- Stiffens the plate that carries a pusher motor, and leads cooling air to the motor controller.
- Datum: pod stations x aft, heights z from the pod's underside, y from the centre line.
- Motor plate: front face at x = 619. Above z = 41 it stands free of the side walls, 120 mm wide, up to z = 86. Its upper motor screws are at z = 77.
- Floor: top face at z = 3.
- Controller on the floor: x = 510 to 586, 38 mm wide, up to z = 23.
- The pod's sloping cover has a 121 mm wide opening from x = 519 aft; its outer face there is at z = 79. A cross batten ends at x = 517.
- Loads: 60 N backwards from the motor at launch, 1.75 N m of motor torque.
- Air comes from the front and leaves through holes in the plate.
- One per aircraft, 100 aircraft a year.

The motor plate's upper part has no walls beside it, yet two motor screws sit there, 36 mm above its shoulder. A box-shaped hood glued to plate and floor ties that part forwards. It is printed in PETG, because one print gives walls, feet and air duct together, without a mould.

It is 120 mm wide, matching the plate, and 99 mm long, from x = 520 to the plate. The walls are 2 mm thick. The front is open, and the underside of its roof is at z = 84, about 5 mm above the cover, so it scoops air from the airstream over the controller.

Two feet, 6 mm wide, turn inwards along the floor and give the glue its area. It prints lying on its roof, so the feet come last and would hang in the air; a 45° slope under each carries them without support. The same 4 mm slope stiffens the roof's corners.

CAD program (FreeCAD, mm):

```python
"""Motor cowl."""

import FreeCAD as App
import Part
from FreeCAD import Vector

PLY = 3
THICK_PLY = 6
POD_END = 625
FIREWALL_X = POD_END - THICK_PLY
COWL_X = 520
COWL_HALF = 60
COWL_TOP = 86
COWL_WALL = 2


def make_motor_cowl():
    """Braces the firewall; its lip stands off the rear cover, and scoops air over the motor controller."""
    inside, top, foot = COWL_HALF - COWL_WALL, COWL_TOP - COWL_WALL, 4
    half = [(inside - foot, PLY), (inside - foot, PLY + COWL_WALL), (inside, PLY + COWL_WALL + foot), (inside, top - foot), (inside - foot, top)]
    inner = half + [(-y, z) for y, z in half[::-1]]
    outer = [(-COWL_HALF, PLY), (-COWL_HALF, COWL_TOP), (COWL_HALF, COWL_TOP), (COWL_HALF, PLY)]
    points = [Vector(COWL_X, y, z) for y, z in inner + outer]
    profile = Part.Face(Part.makePolygon(points + points[:1]))
    return profile.extrude(Vector(FIREWALL_X - COWL_X, 0, 0))


result = make_motor_cowl()
Part.show(result)
```
